Design the corner that joins a side plate to a hinged leaf in a 50 mm high waist band, and carries a folding strut that props a falling wearer. Take the upright hinge axis as datum, x outward and y away from the hip. The leaf's tongue is 30 mm high on a 6 mm pin; its heel has two flats, 9 mm from the axis, which must meet a stop when the leaf is shut and when it has swung 30 degrees. The side plate ends at y = -16; its outer face is at x = 37, with screws at y = -24 and -42, 16 mm above and below mid-height. The strut's fin, 32 mm high and 16 thick, turns on an 8 mm upright pin at x = 13.6, y = 15.8. It points 31 degrees outward from y for walking and swings 60 degrees further out for sitting, held at either end by a 6 mm pin 21 mm from the swivel. A stop screw's 7 mm head rides 11.5 mm from the swivel on top of the fin. When the wearer sits, a thigh cuff rises beneath the outer end. The strut's tip, 465 mm out from the swivel and 990 mm below mid-height, takes 500 N upward or 250 N sideways. 80 a year.

The sideways load decides the fork: 250 N × 0.99 m = 248 N m of twist. Two lugs, each 8.9 mm thick with their middles 41 mm apart, take it as a pair of 6 kN forces on the 8 mm pin. The same load turns the strut about that pin with 116 N m, which the lock pin holds with 5.5 kN at 21 mm. The two can add up to 11.5 kN, or about 160 MPa, in the upper lug. That calls for 7075-T6, milled in one piece, then tumbled and painted.

Only the upper lug has the two lock holes and the curved slot for the stop screw. The lower lug is cut back to an eye round the swivel, which leaves room for the cuff.

At the hinge, a 30.2 mm gap takes the tongue, and its floor stops the leaf both shut and open. The flange on the side plate is 7 mm thick, tapped M5 so that the screws enter from inside the band, with a 20 mm lightening hole.

The part in OpenSCAD (millimetres):

```openscad
// Waist corner.
//
// The origin is on the hinge axis at mid-height. The part is drawn turned 24 degrees
// from the brief's x and y, anticlockwise as seen from above.

$fn = 96;
eps = 0.01;

LEAD_IN = 0.5;
BAND_H = 50;
BAND_X = 152;
BAND_Y = 140;
SIDE_END = 116;
KNUCKLE_X = 115;
KNUCKLE_R = 8;
TONGUE_H = 30;
TONGUE_PLAY = 0.2;
HEEL = [9, 7];
HINGE_HOLE = 6.1;
CORNER_TURN = 24;
ARM_T = 10;
CORNER_T = 7;
CORNER_END = 82;
CORNER_WINDOW = [97, 20];
CORNER_HOLES = [for (y = [90, 108], z = [-16, 16]) [y, z]];
STRUT_TURN = 31;
SWIVEL_AT = [6, 20];
FIN_H = 32;
STRUT_SWING = 60;
SWIVEL_HOLE = 8.1;
SWIVEL_R = 8.5;
FORK_ROOT = 36;
FORK_FILLET = 6.5;
LOCK_R = 21;
LOCK_EDGE = 7;
SWING_STOP_R = 11.5;
SWING_STOP_HEAD = 7;

KNUCKLE_Y = BAND_Y - KNUCKLE_R;
FIN_ANGLE = 90 + CORNER_TURN - STRUT_TURN;

function polar(r, degrees) = [r * cos(degrees), r * sin(degrees)];
function unit(v) = v / norm(v);
function xy(p) = [p.x, p.y];

function arc(centre, r, from, to) =
    let (n = max(2, ceil($fn * abs(to - from) / 360)))
    [for (i = [0 : n]) centre + polar(r, from + (to - from) * i / n)];

// The arc that rounds corner p on the way from a to b.
function corner(a, p, b, r) =
    let (
        u = unit(a - p),
        v = unit(b - p),
        half = acos(u * v) / 2,
        side = -sign(cross(u, v)),
        from = atan2(side * u.x, -side * u.y)
    )
    arc(p + unit(u + v) * r / sin(half), r, from, from + side * (180 - 2 * half));

// A polygon's points; a corner given as [x, y, radius] is rounded.
function outline(points) =
    let (n = len(points))
    [for (i = [0 : n - 1])
        each len(points[i]) > 2
            ? corner(xy(points[(i + n - 1) % n]), xy(points[i]), xy(points[(i + 1) % n]), points[i][2])
            : [points[i]]];

function turned(x, y, degrees) =
    [x * cos(degrees) - y * sin(degrees), x * sin(degrees) + y * cos(degrees)];

// Where a point of the band's plan lies on a corner.
function on_corner(x, y) = turned(x - KNUCKLE_X, y - KNUCKLE_Y, CORNER_TURN);

// Where a point of a strut's fin lies on a corner; it is given from the upright pin.
function on_fork(out, across, swung = 0) = SWIVEL_AT + turned(out, across, FIN_ANGLE - swung);

r = KNUCKLE_R;
back = KNUCKLE_R - ARM_T;
outer = BAND_X + CORNER_T;
shoulder = [(back * cos(CORNER_TURN) - SIDE_END + KNUCKLE_Y) / sin(CORNER_TURN), back];
brow = [(outer - KNUCKLE_X - r * sin(CORNER_TURN)) / cos(CORNER_TURN), r];

rim_out = LOCK_R * cos(STRUT_SWING / 2) + LOCK_EDGE;
rim_half = LOCK_R * sin(STRUT_SWING / 2);
fork_heel = on_fork(-2, SWIVEL_R);
rim_back = on_fork(rim_out, rim_half + 10, STRUT_SWING / 2);
rim_front = on_fork(rim_out, -rim_half - 3, STRUT_SWING / 2);

module block(x, y, z) {
    translate([x[0], y[0], z[0]])
        cube([x[1] - x[0], y[1] - y[0], z[1] - z[0]]);
}

// A hole from a face down; sink is the diameter of a 90 degree countersink.
module hole(d, depth, sink = 0) {
    translate([0, 0, -depth - eps])
        cylinder(d = d, h = depth + 2 * eps);
    if (sink > 0)
        translate([0, 0, -(sink - d) / 2])
            cylinder(r1 = d / 2, r2 = sink / 2 + eps, h = (sink - d) / 2 + eps);
}

// The slot in which a stop pin swings through sweep degrees.
module arc_slot(r, middle, sweep, pin, play) {
    swing = sweep - play / r * 180 / PI;
    from = middle - swing / 2;
    to = middle + swing / 2;
    w = (pin + play) / 2;
    polygon(concat(
        arc([0, 0], r + w, from, to),
        arc(polar(r, to), w, to, to + 180),
        arc([0, 0], r - w, to, from),
        arc(polar(r, from), w, from + 180, from + 360)
    ));
}

// The fillet between the round knuckle and the fork's straight side.
module neck() {
    along = unit(fork_heel - [0, r]);
    away = [-along.y, along.x];
    start = [0, r] + FORK_FILLET * away;
    t = -start * along + sqrt(pow(start * along, 2) - start * start + pow(r + FORK_FILLET, 2));
    centre = start + t * along;
    polygon(concat(
        arc(centre, FORK_FILLET, atan2(-away.y, -away.x), atan2(-centre.y, -centre.x)),
        [[0, 0], [1, r]]
    ));
}

module plan() {
    circle(r);
    neck();
    polygon(outline([
        [0, -r],
        [HEEL[0] + 2, -r, 2],
        [HEEL[0] + 8, back, 6.5],
        shoulder,
        on_corner(BAND_X, SIDE_END),
        on_corner(BAND_X, CORNER_END),
        on_corner(outer, CORNER_END),
        brow,
        [FORK_ROOT, r, FORK_FILLET],
        [rim_front.x, rim_front.y, LOCK_EDGE],
        [rim_back.x, rim_back.y, LOCK_EDGE],
        [fork_heel.x, fork_heel.y, SWIVEL_R],
        [0, r]
    ]));
}

// What the lower lug lacks of the upper one.
module relief() {
    eye = SWIVEL_AT.y + SWIVEL_R;
    eye_back = fork_heel + (rim_back - fork_heel) * (eye - fork_heel.y) / (rim_back.y - fork_heel.y);
    eye_front = [SWIVEL_AT.x + 5, eye];
    root = [FORK_ROOT - 2, r];
    polygon(concat(
        [[-r, fork_heel.y]],
        corner(fork_heel, eye_back, eye_front, SWIVEL_R),
        corner(eye_back, eye_front, root, SWIVEL_R),
        corner(eye_front, root, brow, 10),
        [brow, [brow.x, BAND_H], [-r, BAND_H]]
    ));
}

difference() {
    linear_extrude(BAND_H, center = true)
        plan();

    // knuckle: the floor of its gap stops the leaf, shut and open
    block([-r - eps, HEEL[0]], [-r - eps, r + eps],
          [-(TONGUE_H + TONGUE_PLAY) / 2, (TONGUE_H + TONGUE_PLAY) / 2]);
    translate([0, 0, BAND_H / 2])
        hole(HINGE_HOLE, BAND_H, HINGE_HOLE + 2 * LEAD_IN);

    // fork: the strut's fin swings between its two lugs; the lower one is cut back for the cuff of a seated wearer
    block([-r - eps, brow.x + eps], [r, BAND_H],
          [-(FIN_H + TONGUE_PLAY) / 2, (FIN_H + TONGUE_PLAY) / 2]);
    translate([0, 0, -BAND_H / 2 - eps])
        linear_extrude(BAND_H / 2 + eps)
            relief();
    translate([SWIVEL_AT.x, SWIVEL_AT.y, BAND_H / 2])
        hole(SWIVEL_HOLE, BAND_H);

    // upper lug: a lock hole for walking, one for sitting, and a slot for the stop screw's head
    for (swung = [0, STRUT_SWING])
        translate(concat(on_fork(LOCK_R, 0, swung), [BAND_H / 2]))
            hole(HINGE_HOLE, BAND_H / 2);
    translate([SWIVEL_AT.x, SWIVEL_AT.y, 0])
        linear_extrude(BAND_H / 2 + eps)
            arc_slot(SWING_STOP_R, FIN_ANGLE - STRUT_SWING / 2, STRUT_SWING, SWING_STOP_HEAD, 0.2);

    // flange on the waist side
    rotate(CORNER_TURN)
        translate([BAND_X - KNUCKLE_X, -KNUCKLE_Y, 0]) {
            for (p = CORNER_HOLES)
                translate([0, p[0], p[1]])
                    rotate([0, -90, 0])
                        hole(5, CORNER_T);
            translate([0, CORNER_WINDOW[0], 0])
                rotate([0, -90, 0])
                    hole(CORNER_WINDOW[1], CORNER_T);
        }
}
```
